This is one of two folding blades of a drone propeller that turns anticlockwise, seen from above, and must lift 250 N as a pair at 4,200 rpm. It pivots 38 mm from the shaft on an aluminium bush, 20 mm across and 15 mm long, between plates with a 1 mm washer on each side, and a central block comes within 17.5 mm of the pivot; the next rotor's shaft is 930 mm away. It flies in rain and gets knocked in handling, both blades of a pair must weigh the same, and 3,000 are needed a year.

Volume and twist both point to injection moulding. PA6-GF30 is tough enough for handling, and the blade is moulded round its bush, which takes the washers' squeeze and spreads the pull. A 0.11 kg blade pulls about 3.65 kN, which is 12 MPa on the bush's 20 x 15 mm.

The blade is 415 mm long from its pivot, so its tip runs at 453 mm, inside half the rotor spacing. The chord is 72 mm at its widest, or 68 mm seen from above. Pitch falls from 19 degrees inboard to 10 at the tip, where the blade moves faster.

The eye is 32 mm across and clears the block by 1.5 mm. A solid neck as thick as the eye would sink and warp, so the eye runs out in two ribs with a thin web between. The wing is about 6 mm thick at most, with its bulk well forward against flutter. Neck stress is estimated at 60 MPa, to be tested.

The part in CadQuery (millimetres):

```python
"""Standing blade. Along x from its pivot; it leads with +y and pulls toward +z. The eye runs out in two ribs along the neck, which is a thin web between them."""

import math
import cadquery as cq

GATE_FLAT = 0.4  # where a round piece is cut off its runner
ROOT_D = 32
ROOT_T = 15
ROOT_DRAFT = 1
ROOT_LAND, ROOT_SKIN = 6, 1.2  # it keeps its full height until past the bush's flanks
ROOT_RIB_END, ROOT_RIB_OUT, ROOT_RIB_IN = 34, 13.8, [10.8, 9]
ROOT_BUSH_D = 20
BLADE_EDGE = 0.9
BLADE = [  # along the blade, leading edge, trailing edge, pitch angle, thickness, how far it is a wing
    (0, 14, -14, 0, 3, 0),
    (12, 14, -14, 0, 3.5, 0),
    (24, 15, -15, 2, 5.6, 0.1),
    (38, 18, -18, 12, 6.3, 0.45),
    (54, 23.5, -27, 17, 6.3, 0.8),
    (74, 27, -36, 19, 6.3, 1),
    (98, 27.5, -40.5, 19, 6.3, 1),
    (126, 26.5, -39.5, 18.5, 6.3, 1),
    (160, 25, -35, 17, 6.3, 1),
    (200, 23, -29.5, 15.5, 6, 1),
    (250, 20.5, -24, 14, 5.3, 1),
    (300, 18.5, -19.5, 12.5, 4.4, 1),
    (350, 16.5, -15, 11, 3.4, 1),
    (390, 15, -12, 10, 2.6, 1),
    (408, 13.5, -11, 10, 2.2, 1),
    (415, 10, -9, 10, 1.9, 1),
]
WING = [(0.04, 0.66), (0.14, 0.97), (0.3, 0.97), (0.5, 0.64), (0.7, 0.31), (0.86, 0.11), (0.96, 0.03)]


def tan(degrees):
    return math.tan(math.radians(degrees))


def both_sides(half):
    return [*half, *[(x, -y) for x, y in reversed(half)]]


def blade_section(along, lead, trail, attack, thick, wing, hand):
    """A flat-bottomed wing section that fades into the oval of the neck."""
    def side(way, share):
        bulge = [(u, wing * f + (1 - wing) * (4 * u * (1 - u)) ** 0.4) for u, f in WING]
        spots = [(lead + (trail - lead) * u, BLADE_EDGE / 2 + (thick - BLADE_EDGE) * share * f) for u, f in [(0, 0), *bulge, (1, 0)]]
        return [(y, hand * (y * tan(attack) + way * z)) for y, z in spots]

    back, face = side(1, 0.5 + 0.35 * wing), side(-1, 0.5 - 0.35 * wing)
    steps = [0, 0.12, 0.25, 0.38, 0.52, 0.66, 0.79, 0.9, 1]
    return (
        cq.Workplane("YZ", origin=(along, 0, 0))
        .spline(back, parameters=steps)
        .lineTo(*face[-1])
        .spline(face[::-1], parameters=[1 - s for s in reversed(steps)])
        .close()
        .val()
    )


r = ROOT_D / 2
skin_r = ROOT_BUSH_D / 2 + ROOT_SKIN

# the fillet between the skin round the bush and the inside of a rib: its centre, and where it touches each
fillet_r = 0.6
lean = math.atan((ROOT_RIB_IN[0] - ROOT_RIB_IN[1]) / ROOT_RIB_END)
turn = math.pi / 2 - lean - math.acos((ROOT_RIB_IN[0] * math.cos(lean) - fillet_r) / (skin_r + fillet_r))
centre_x, centre_y = (skin_r + fillet_r) * math.cos(turn), (skin_r + fillet_r) * math.sin(turn)
skin_x, skin_y = skin_r * math.cos(turn), skin_r * math.sin(turn)
rib_x, rib_y = centre_x + fillet_r * math.sin(lean), centre_y + fillet_r * math.cos(lean)

eye = (
    cq.Workplane("XY")
    .moveTo(0, -r)
    .lineTo(ROOT_RIB_END, -ROOT_RIB_OUT)
    .lineTo(ROOT_RIB_END, -ROOT_RIB_IN[1])
    .lineTo(rib_x, -rib_y)
    .tangentArcPoint((skin_x, -skin_y), relative=False)
    .threePointArc((skin_r, 0), (skin_x, skin_y))
    .tangentArcPoint((rib_x, rib_y), relative=False)
    .lineTo(ROOT_RIB_END, ROOT_RIB_IN[1])
    .lineTo(ROOT_RIB_END, ROOT_RIB_OUT)
    .lineTo(0, r)
    .threePointArc((-r, 0), (0, -r))
    .close()
    .extrude(ROOT_T / 2, taper=ROOT_DRAFT)
    .mirror("XY", union=True)
)
side_view = (
    cq.Workplane("XZ")
    .polyline(both_sides([(-ROOT_D, ROOT_T / 2), (ROOT_LAND, ROOT_T / 2), (ROOT_RIB_END, 1)]))
    .close()
    .extrude(ROOT_D, both=True)
)
bush = cq.Workplane("XY").circle(ROOT_BUSH_D / 2).extrude(ROOT_T / 2, both=True)
runner = cq.Workplane("YZ", origin=(GATE_FLAT - r, 0, 0)).rect(ROOT_D, ROOT_D).extrude(-r)

blade = (
    eye.intersect(side_view)
    .union(cq.Workplane(obj=cq.Solid.makeLoft([blade_section(*row, 1) for row in BLADE])))
    .cut(bush)
    .cut(runner)
)

result = blade
```
